Farm workers in wet gloves open and shut this closure many times a day. It screws on the filler of a drone's spray tank.

The filler has a male M42 × 3 thread. From its flange face, the thread starts 4.5 mm up and ends at a flat rim 17 mm up. The rim is open inside to 28 mm. A foam liner, 3 mm thick and 43.1 mm across, goes with your part; it must stay in when the part is off, and be squeezed by 1 mm when shut. The nearest part of the frame leaves a free circle of 106 mm round the filler's axis, fingers included. The liquid is pesticide; the sun is strong. Quantity: 200 a year.

HDPE stands up to pesticides, and in a UV-stabilised grade to the sun. At 200 a year it is turned from bar, with the grip milled afterwards.

Inside, the room is 15 mm deep. The thread takes the first 10 mm; a relief of 43 mm across and 5 mm long follows. It gives the threading tool its run-out, and the liner tucks in there behind the thread, so it can't fall out. With the liner squeezed by 1 mm, 9.5 mm of thread engages, a little over three turns.

The outside is 54 mm, which leaves 26 mm all round for gloved fingers. Sixteen flutes, 1.2 mm deep, are cut with a 6.35 mm cutter. Behind them 4.3 mm of wall remains at the relief. The top is a dome with a 16 mm flat in the middle.

The model, in FreeCAD:

```python
"""Filler cap. Its rim stands on z = 0."""

import math

import FreeCAD as App
import Part
from FreeCAD import Vector

CAP_THREAD = 42
CAP_D, CAP_H, CAP_DEEP, CAP_RELIEF = 54, 21, 15, (43, 5)
CAP_FLUTES, FLUTE_D, FLUTE_DEEP = 16, 6.35, 1.2  # grip for wet gloves
CAP_OUTSIDE = [(CAP_D / 2 - 3, 0), (CAP_D / 2, 6), (CAP_D / 2, 15)]
CAP_DOME, CAP_FLAT_R = 36, 8
FLUTE_R = (CAP_D + FLUTE_D) / 2 - FLUTE_DEEP

relief_r, relief_from = CAP_RELIEF[0] / 2, CAP_DEEP - CAP_RELIEF[1]
profile = [
    (CAP_FLAT_R, CAP_H),
    (0, CAP_H),
    (0, CAP_DEEP),
    (relief_r, CAP_DEEP),
    (relief_r, relief_from),
    (CAP_THREAD / 2, relief_from),
    (CAP_THREAD / 2, 0),
    *CAP_OUTSIDE,
]
points = [Vector(r, 0, z) for r, z in profile]

# The dome bulges up and outwards between the side and the flat top
start, end = points[-1], points[0]
chord = end - start
sagitta = CAP_DOME - math.sqrt(CAP_DOME**2 - (chord.Length / 2) ** 2)
outward = Vector(chord.z, 0, -chord.x).normalize()
middle = (start + end) * 0.5 + outward * sagitta
dome = Part.Arc(start, middle, end).toShape()

face = Part.Face(Part.Wire(Part.makePolygon(points).Edges + [dome]))
cap = face.revolve(Vector(0, 0, 0), Vector(0, 0, 1), 360)

flutes = []
for i in range(CAP_FLUTES):
    angle = math.radians((i + 0.5) * 360 / CAP_FLUTES)
    base = Vector(FLUTE_R * math.cos(angle), FLUTE_R * math.sin(angle), 0)
    flutes.append(Part.makeCylinder(FLUTE_D / 2, CAP_H, base))

result = cap.cut(flutes)
Part.show(result)
```
